The last gear of a robot's drive turns the wheel, and a learner presses it into the hub by hand. Positions are from the robot's centre line.

- It meshes with a PA6 pinion of 10 teeth, module 0.5, 20 degrees, shift +0.45, at 15.1 mm centres. The ratio is 5:1, and the pinion's teeth run from 37 to 41.
- That pinion is one piece with a 25.8 mm gear whose outer face is at 37.0. This part must keep it from sliding off its axle.
- It turns on a fixed 3 mm axle and carries part of the wheel's load, up to 20 N.
- The board's edge, at 37.0, stops it inward.
- The hub starts at 39.5, with a 12-tooth socket of module 0.5, 20 degrees, 6.94 over the tips and 3.3 deep; its tooth spaces are 0.82 wide at the 6 mm pitch circle.
- Stall torque is 40 mN m.
- 20,000 are needed a year.

Acetal slides well on a brass axle and against the PA6 pinion, and it moulds to the accuracy that module 0.5 needs. The gear has 50 teeth, 25.8 over the tips and 1.8 wide, from 37.7 to 39.5, well inside the pinion's length.

Torque leaves through a 12-tooth spline, 7.0 over the tips against the socket's 6.94, so it presses in without a key or glue. A 0.4 chamfer starts it straight. It is 2.7 long in a socket of 3.3, and the 0.6 left over gives room to the gate marks on its end.

Inboard is a conical land, 0.5 high and 6 to 7 across. It runs against the board's edge with 0.2 of play and keeps the rim off it. The neighbouring gear's teeth reach to 2.2 from this axis, so they meet the land and can't slide off; its slope lets them ride up without catching. The running bore is 3.1.

The part in CadQuery (millimetres):

```python
"""Wheel gear. z = 0 is the toothed rim's inner face, 37.7 from the robot's centre line; z points outward, to the hub."""

import math
import cadquery as cq

RUNNING_BORE = 3.1
MODULE, PRESSURE_ANGLE, DEDENDUM, BACKLASH, ROOT_FILLET = 0.5, 20, 1.25, 0.05, 0.12
GEAR_TEETH, GEAR_SHIFT, GEAR_TIP = 50, -0.25, 25.8
SPLINE_TEETH = 12
SPLINE_SHIFT = 0.3
SPLINE_TIP = 7
SPLINE_CHAMFER = 0.4
GEAR_W = 1.8
SPLINE_L = 2.7
THRUST_D, THRUST_L = 6, 0.5  # land that runs against the board's edge, and keeps the rim off it
BORE_CHAMFER = 0.3


def polar(r, degrees):
    return r * math.cos(math.radians(degrees)), r * math.sin(math.radians(degrees))


def tooth_outline(teeth, shift, tip_d):
    """A spur gear's section, with a tooth on +x."""
    pitch_r, alpha = MODULE * teeth / 2, math.radians(PRESSURE_ANGLE)
    base_r, root_r, tip_r = pitch_r * math.cos(alpha), pitch_r + MODULE * (shift - DEDENDUM), tip_d / 2
    thickness = MODULE * (math.pi / 2 + 2 * shift * math.tan(alpha)) - BACKLASH

    def half(r):
        roll = math.acos(min(base_r / r, 1))
        return math.degrees(thickness / 2 / pitch_r + math.tan(alpha) - alpha - math.tan(roll) + roll)

    foot_r = max(base_r, root_r)
    mid_r = (foot_r + tip_r) / 2
    tooth = (
        cq.Workplane("XY")
        .moveTo(*polar(foot_r, -half(foot_r)))
        .threePointArc(polar(mid_r, -half(mid_r)), polar(tip_r, -half(tip_r)))
        .lineTo(*polar(tip_r, half(tip_r)))
        .threePointArc(polar(mid_r, half(mid_r)), polar(foot_r, half(foot_r)))
        .lineTo(*polar(root_r - MODULE, half(foot_r)))
        .lineTo(*polar(root_r - MODULE, -half(foot_r)))
        .close()
    )
    return (
        cq.Sketch()
        .circle(root_r)
        .parray(0, 0, 360, teeth)
        .face(tooth.val())
        .reset()
        .clean()
        .vertices()
        .filter(lambda v: abs(math.hypot(v.X, v.Y) - root_r) < 0.001)
        .fillet(ROOT_FILLET)
        .reset()
    )


top = GEAR_W + SPLINE_L
gear = cq.Workplane("XY").placeSketch(tooth_outline(GEAR_TEETH, GEAR_SHIFT, GEAR_TIP)).extrude(GEAR_W)
spline = cq.Workplane("XY").placeSketch(tooth_outline(SPLINE_TEETH, SPLINE_SHIFT, SPLINE_TIP)).extrude(top)

# lead-in for the hub
chamfer_r = SPLINE_TIP / 2 - SPLINE_CHAMFER
lead_in = (
    cq.Workplane("XZ")
    .polyline([(chamfer_r, top), (chamfer_r + 1, top - 1), (chamfer_r + 1, top)])
    .close()
    .revolve(360, (0, 0, 0), (0, 1, 0))
)

# it also keeps the intermediate gear on, whose teeth run up its slope
thrust = cq.Workplane(
    obj=cq.Solid.makeCone(THRUST_D / 2, THRUST_D / 2 + THRUST_L, THRUST_L, pnt=cq.Vector(0, 0, -THRUST_L))
)

# bore along z with a lead-in at its start
bore_r = RUNNING_BORE / 2
bore = (
    cq.Workplane("XZ")
    .polyline([
        (0, -THRUST_L),
        (bore_r + BORE_CHAMFER, -THRUST_L),
        (bore_r, -THRUST_L + BORE_CHAMFER),
        (bore_r, top),
        (0, top),
    ])
    .close()
    .revolve(360, (0, 0, 0), (0, 1, 0))
)

result = gear.union(spline).cut(lead_in).union(thrust).cut(bore)
```
